- Keeps water out of a joint between two milled aluminium case pieces, each 64 × 33 mm outside.
- Inside it stands an octagonal spigot, 60.8 × 29.8 mm, corners cut by 9.2 mm at 45° and rounded to 5 mm.
- The space round the spigot is 1.2 mm high once the case is screwed shut metal to metal, and 1.8 mm wide at the corners. Along the four straight sides it opens to the outside after 1.6 mm, and nothing may stick out there.
- 1.5 m of water for 24 hours; −20 °C to well above +50 °C beside a warm motor.
- The workshop opens and closes the joint for repairs.
- Two to a product: 1,000 a year, with a small tooling budget.

Silicone stays soft over this temperature range and recovers after the case has been opened. At 1,000 a year a simple two-plate compression mould pays, where cutting thin rings from sheet would waste nearly all of it.

The section is 1.5 × 1.5 mm. Closed to 1.2 mm, it is squeezed by a fifth. Its edges are rounded to 0.7 mm, which brings the area to 1.83 mm² in a space of 1.92 mm² along the sides and 2.16 mm² at the corners. The rubber can therefore spread sideways and does not hold the metal faces apart.

The inside follows the spigot exactly, so the gasket stays in place while the case is closed. Outside it measures 63.8 × 32.8 mm, 0.1 mm short of the case on each side, and the squeeze brings it about flush. Top and bottom are alike: the mould parts on the middle plane, and the gasket can't be fitted upside down.

CAD program (CadQuery, mm):

```python
"""Case gasket. Drawn free; the rebates squeeze it by a fifth, and it bulges out flush with the sides."""

import math
import cadquery as cq

SPIGOT_L = 60.8
SPIGOT_W = 29.8
SPIGOT_CUT = 9.2
SPIGOT_R = 5
GASKET_W, GASKET_T, GASKET_R = 1.5, 1.5, 0.7


def octagon(grow):
    """The spigot's outline, grown all round."""
    a, b, cut = SPIGOT_L / 2 + grow, SPIGOT_W / 2 + grow, SPIGOT_CUT + grow * (2 - math.sqrt(2))
    half = [(a, cut - b), (a, b - cut), (a - cut, b), (cut - a, b)]
    points = half + [(-x, -y) for x, y in half]
    return cq.Sketch().polygon(points + points[:1]).vertices().fillet(SPIGOT_R + grow).reset()


opening = cq.Workplane("XY").placeSketch(octagon(0)).extrude(GASKET_T / 2, both=True)

gasket = (
    cq.Workplane("XY")
    .placeSketch(octagon(GASKET_W))
    .extrude(GASKET_T / 2, both=True)
    .cut(opening)
    .faces("|Z")
    .edges()
    .fillet(GASKET_R)
)

result = gasket
```
